Handrails round a drone's passenger are held by clamps of 56.2 mm bore, but the uprights they belong on are drawn aluminium tubes of 50 mm, true to 0.15 mm; this part makes up the difference. The clamps are 18 mm thick and centred 968 mm above the ground for the side rails and 986 mm for the front rail, and two of the four uprights carry both. A passenger may lean on a rail with 300 N, which reaches the upright 44 mm from its axis; the uprights must not be drilled here, the craft works outdoors, and 20 parts are needed a year.

With no drilling allowed, the part is glued on. I turn it from 6061-T6 tube to 56 mm outside and 50.3 mm inside, which leaves 0.15 mm of glue all round a tube of nominal size.

It is 126 mm long and reaches from 870 to 996 mm above the ground. The two clamps sit against each other on its upper part, with 1 mm to spare at the top. The bond covers π × 50 × 126 = 19,800 mm². A sideways pull of 300 N at 44 mm twists it with 13 N m, about 0.03 MPa in the glue, so the joint has ample reserve for an uneven fill.

A 3 mm port in one wall, 98 mm above the lower end, lets the glue be pumped in until it shows at both ends. The lower clamp then covers the port. All four edges are broken by 0.5 mm.

The model, in CadQuery:

```python
"""Waist sleeve; z = 0 is its lower end, 870 mm above the ground."""

import cadquery as cq

EDGE_BREAK = 0.5
POST_BORE = 50.3
GLUE_PORT_D = 3
WAIST_D, WAIST_Z, WAIST_LENGTH = 56, 870, 126
SIDE_RAIL_Z = 968

sleeve = (
    cq.Workplane("XY")
    .circle(WAIST_D / 2)
    .circle(POST_BORE / 2)
    .extrude(WAIST_LENGTH)
    .edges("%CIRCLE")
    .chamfer(EDGE_BREAK)
)

# the glue's port, under the rail clamp
glue_port = (
    cq.Workplane("YZ", origin=(0, 0, SIDE_RAIL_Z - WAIST_Z))
    .circle(GLUE_PORT_D / 2)
    .extrude(WAIST_D)
)

result = sleeve.cut(glue_port)
```
